This is the upper hinge eye of a hanger that carries half the front load of a tong carrier. It swings sideways on a 160 mm pin, held between two ears 260 mm apart, and contains two bronze bushes, each 180 mm outside and 125 mm long. Grease reaches them through a cross hole at the pin's middle. The hanger below is a 120 mm thick plate, 230 mm wide along the pin, whose top edge lies 125 mm under the pin's axis and is welded to the eye. Above the pin, 165 mm is free before the next part. The pull is 350 kN at rated load, and an estimated 740 kN when the lift strains against work held in the press. The cylinders that hold the carrier fore and aft push on the hanger too: at full pressure they load the eye with about 160 kN along the pin, which one ear takes, and with a moment of 55 kN m that tips it lengthwise on the pin. They act 125 mm beside the hanger's middle plane, which also twists the eye about its upright axis with 60 kN m. Twelve a year are required.

A square billet suits this joint better than a round tube: its flat underside is 130 mm wide and takes the hanger's whole 120 mm edge for the weld. S355 matches the plate.

The section is 250 × 250 mm with the billet's 60 mm rounded corners. Their farthest point lies 152 mm from the pin's axis, so the head can swing under the 165 mm limit.

It is sawn a few millimetres too long, since a cut through 250 mm can wander by half a millimetre. After welding, both ends are faced square to the bore, to a length of 259 mm, which leaves 0.5 mm to each ear. The 180 mm bore goes right through and takes both bushes, with a short gap between them for grease. At the thinnest place the wall is 35 mm. The two walls together carry 740 kN on 2 × 35 × 259 mm², or 41 MPa. The moment adds 55 kN m on 2 × 35 × 259² / 6 mm³, or 70 MPa, at the eye's ends. Together that is 111 MPa. The twist pulls on the walls above and below the bore, with at most 60 kN m on the same 2 × 35 × 259² / 6 mm³, or 77 MPa. Even if all three met in one place, they would make 188 MPa, against a yield point of about 275 MPa for S355 this thick. The bore is finished after welding, so both bushes stay in line.

CAD program (CadQuery, mm):

```python
"""Hanger head."""

import cadquery as cq

END_PLAY = 0.5
KNUCKLE_R = 200
KNUCKLE_EAR_T = 70
HANGER_HEAD = 250
BILLET_R = 60

HANGER_HEAD_L = 2 * (KNUCKLE_R - KNUCKLE_EAR_T - END_PLAY)

result = (
    cq.Workplane("XY")
    .box(HANGER_HEAD, HANGER_HEAD, HANGER_HEAD_L)
    .edges("|Z")
    .fillet(BILLET_R)
    .faces(">Z")
    .workplane(origin=(0, 0, 0))
    .hole(180)
)
```
